- Covers the window through which a robot's backup cell is changed, every few years, by a technician with a hex key.
- Datum: the window's centre. The window is 28 mm wide and 59 high, in a 4 mm steel plate.
- Two M3 threads in that plate, at 38 mm above and below the centre.
- Neighbouring screw heads leave 21.5 mm free to the left and 19.5 to the right; the plate ends 51 mm above and below.
- Must take a 50 N push of a thumb.
- Dry room, no sealing against water.
- Yearly need: 1,000.

A flat cover is enough, since only fingers and dust must stay out. I make it 37 × 88 mm, which laps the window by 4.5 mm at each side and leaves 1 mm to the nearest screw head. The length carries it past the screws at ±38 mm, with 6 mm of metal beyond each hole's centre.

The sheet is 2 mm DC01. Taken as a beam between the screws, it sees 50 × 76 / 4 = 950 N mm on a section modulus of 37 × 2² / 6 = 24.7 mm³, or 38 MPa. In truth the plate round the window supports it as well.

Laser cutting gives the outline, the 4 mm corners and both 3.4 mm holes in one pass. The piece is then tumbled, so that it has no sharp edge for the technician's hand, and zinc-plated.

The part in FreeCAD (millimetres):

```python
"""Cell hatch."""

import FreeCAD as App
import Part
from FreeCAD import Vector
from math import cos, radians, sin

CLEAR = {3: 3.4, 4: 4.5, 5: 5.5, 6: 6.6, 8: 9}
HATCH = (37, 88)
HATCH_T = 2
HATCH_SCREWS = 76


def polar(r, angle):
    return r * cos(radians(angle)), r * sin(radians(angle))


def bolt_circle(d, count, start=0.0, centre=(0, 0)):
    return [(centre[0] + u, centre[1] + v) for u, v in (polar(d / 2, start + 360 * k / count) for k in range(count))]


hatch = Part.makeBox(*HATCH, HATCH_T, Vector(-HATCH[0] / 2, -HATCH[1] / 2, 0))
corners = [e for e in hatch.Edges if e.BoundBox.ZLength > HATCH_T / 2]
hatch = hatch.makeFillet(4, corners)
for x, y in bolt_circle(HATCH_SCREWS, 2, 90):
    hatch = hatch.cut(Part.makeCylinder(CLEAR[3] / 2, HATCH_T + 2, Vector(x, y, -1)))

result = hatch
Part.show(result)
```
